- Hangs one trunnion of a rocking lift cylinder under a bracket plate, and guides a limiting rod beside it.
- Datum: the plate's underside, its inner face, and the trunnion's axis along the plate.
- The plate is 15 mm thick, with M8 threads in its underside 7.5 mm from the inner face, at ±45, ±70 and ±95 mm.
- The trunnion runs in a bush, 30 mm outside and 20 mm long, centred 30 mm below the plate and starting at the inner face. It pushes up with 6.6 kN.
- A 25 mm rod passes 38 mm outside the inner face. It slides, and leans up to 7° along the plate.
- Buffers on the rod press on this piece: 42 mm across from above with 6.6 kN, 37 mm across from below with 4.8 kN.
- The cylinder's cap is 1 mm inside the inner face.
- 80 a year.

Trunnion and rod loads meet in one piece, so it is milled from S235 flat bar, in three set-ups, instead of being welded up and bored.

A 20 mm thick bar, 220 mm long, lies along the plate and takes all six screws. Under its middle a boss 56 mm wide goes down to 50 mm and holds the bush's seat. Only 5 mm of steel lies below that seat, which is enough because the trunnion pushes upward, into the plate.

The rod's slot is 34 × 27 mm. Over 50 mm of depth, a 7° lean needs about 31 mm. The bar is 62 mm wide there, so the 42 mm buffer lands wholly on it; towards its ends it tapers to 22 mm.

The upper buffer's push and the trunnion's form a couple of 6.6 kN × 28 mm = 185 Nm. Taken at the screws, 7.5 mm from the inner edge, that is about 4 kN each, well within M8.

The model, in CadQuery:

```python
"""Trunnion bar. Lies under the bracket plate, z = 0 on top; y = 0 is its inner face."""

import cadquery as cq

LEAD = 0.8
TRUNNION_BUSH = (30, 20)
TRUNNION_Z = 1930
BRACKET_LOW = 1960
BRACKET_IN = 86
BRACKET_T = 15
BAR_L, BAR_W, BAR_T, BAR_BOSS, BAR_DEEP, BAR_SCREWS = 220, 62, 20, 56, 50, (-95, -70, -45, 45, 70, 95)
SIDE_ROD_Y = 124
SIDE_ROD_SLOT = (34, 27)
CLEARANCE = {4: 4.5, 5: 5.5, 6: 6.6, 8: 9, 10: 11, 12: 13.5, 16: 17.5}


def seat(body, plane, origin, d, depth):
    """A bored seat with its lead-in."""
    return (
        body.copyWorkplane(cq.Workplane(plane, origin=origin))
        .pushPoints([(0, 0)])
        .cskHole(d, d + 2 * LEAD, 90, depth)
    )


l, w = BAR_L / 2, BAR_W
bar = (
    cq.Workplane("XY")
    .polyline([(-l, 0), (l, 0), (l, -22), (40, -w), (-40, -w), (-l, -22)])
    .close()
    .extrude(-BAR_T)
    .pushPoints([(0, -w / 2)])
    .rect(BAR_BOSS, w)
    .extrude(-BAR_DEEP)
    .pushPoints([(0, BRACKET_IN - SIDE_ROD_Y)])
    .slot2D(*SIDE_ROD_SLOT)
    .cutBlind(-BAR_DEEP)
    .pushPoints([(x, -BRACKET_T / 2) for x in BAR_SCREWS])
    .hole(CLEARANCE[8], BAR_T)
)

result = seat(bar, "ZX", (0, 0, TRUNNION_Z - BRACKET_LOW), *TRUNNION_BUSH)
```
